A load carrier's deck lies on two long beams. Short members hold these beams up over the battery and electrics, and I need you to design that member. Measure from the middle of its length and from its top face.

The beams cross on top, 100 mm to either side, and each is held by an M5 screw from above. The member stands on two uprights of 19 mm square steel tube, centred 80 mm to either side. At worst the whole standing load of 120 kg sits over one member, so 590 N press down at each beam.

The battery is lifted out past one side and comes within 10 mm of the member's centre line. A converter stands 125 mm out from the middle, and there is 29 mm free below the top face. Dry indoor use. 900 a year.

The battery leaves less than 20 mm of width, so I take 19.05 mm square tube, which passes it by about 0.5 mm. It is mild steel with a 1.5 mm wall and welds directly to the uprights.

Each beam presses 20 mm outside its upright: 590 N × 20 mm = 11.8 N m. On a section modulus of 543 mm³, rounded corners included, that is 22 N/mm², far below yield.

The tube is sawn to 222 mm. That leaves 11 mm beyond each beam screw and stays 14 mm short of the converter. A 1.5 mm wall holds less than two turns of an M5 thread, so the upper wall gets two 7 mm holes at ±100 mm for M5 rivet nuts. The lower wall stays whole. Saw and drill are all the tooling it needs.

The part in CadQuery (millimetres):

```python
"""Cross member. It lies along y with its centre at the origin, so the top face is at z = TUBE / 2."""

import cadquery as cq

TUBE, TUBE_WALL, TUBE_R = 19.05, 1.5, 2
RIVET_NUT_D = 7
CROSS_L = 222
BEAM_X = 100
SIDES = (1, -1)
CROSS_HOLES = [(s * BEAM_X, RIVET_NUT_D) for s in SIDES]
length = CROSS_L
nuts = CROSS_HOLES

bore = (
    cq.Workplane("XY")
    .box(TUBE - 2 * TUBE_WALL, length, TUBE - 2 * TUBE_WALL)
    .edges("|Y")
    .fillet(TUBE_R - TUBE_WALL)
)
tube = cq.Workplane("XY").box(TUBE, length, TUBE).edges("|Y").fillet(TUBE_R).cut(bore)
for y, d in nuts:
    tube = tube.cut(
        cq.Workplane("XY", origin=(0, y, TUBE / 2)).circle(d / 2).extrude(-TUBE / 2)
    )

result = tube
```
